A 28 g video unit is held above a drone's 3 mm base plate by four M1.6 × 10 screws from below, and at each screw something must keep the two apart. The plate has a round seat there, 3.05 mm wide and 1 mm deep, with a 1.8 mm hole through its floor; motor leads 1.4 mm thick run over the plate under the unit, as near as 2.3 mm to the screw's axis. The unit may stand at most 3.5 mm above the plate, its threads are 5 mm deep, landings reach 8 g, and 12,000 pieces are used a year.

Landings load each spacer with only 0.028 × 8 × 9.81 / 4 = 0.55 N, but its screw, tightened to 0.1 N m, clamps it with about 0.1 / (0.2 × 0.0016) = 310 N. On the foot's end, 1.9 mm² between the chamfers, that makes 160 MPa. Plastic would creep under it; half-hard brass yields at about 310 MPa, so among metals ease of making decides. Free-cutting brass comes as bright 3 mm bar, already the right size outside; the lathe only drills, chamfers and parts it.

At 3 mm across, the spacer leaves 0.8 mm to the nearest lead. It stands 3.2 mm above the plate: the leads get 1.8 mm of air, and the screw still reaches 3.8 mm into the unit's threads. The bore is 1.8 mm, like the plate's hole, and the wall 0.6 mm.

A further 1 mm forms the foot, which is bonded in the seat, so that no loose rings fall out when the unit is taken off. Chamfers of 0.3 mm length at the foot, inside and outside, help it into the seat and the screw into the bore.

CAD program (CadQuery, mm):

```python
"""Video spacer. Its foot is bonded in a seat of the bottom plate."""

from math import radians, tan
import cadquery as cq

M16_CLEAR = 1.8
LEAD_IN = 0.3
LEAD_ANGLE = 30
SPACER_D = 3
SPACER_L = 3.2
SPACER_BORE = M16_CLEAR
SPACER_SEAT = (3.05, 1)


def flare(length=LEAD_IN, angle=LEAD_ANGLE):
    """How far a lead-in of that length opens on each side."""
    return length * tan(radians(angle))


bore, outside, foot = SPACER_BORE / 2, SPACER_D / 2, -SPACER_SEAT[1]
spacer = (
    cq.Workplane("XZ")
    .polyline([
        (bore + flare(), foot),
        (outside - flare(), foot),
        (outside, foot + LEAD_IN),
        (outside, SPACER_L),
        (bore, SPACER_L),
        (bore, foot + LEAD_IN),
    ])
    .close()
    .revolve(360, (0, 0, 0), (0, 1, 0))
)

result = spacer
```
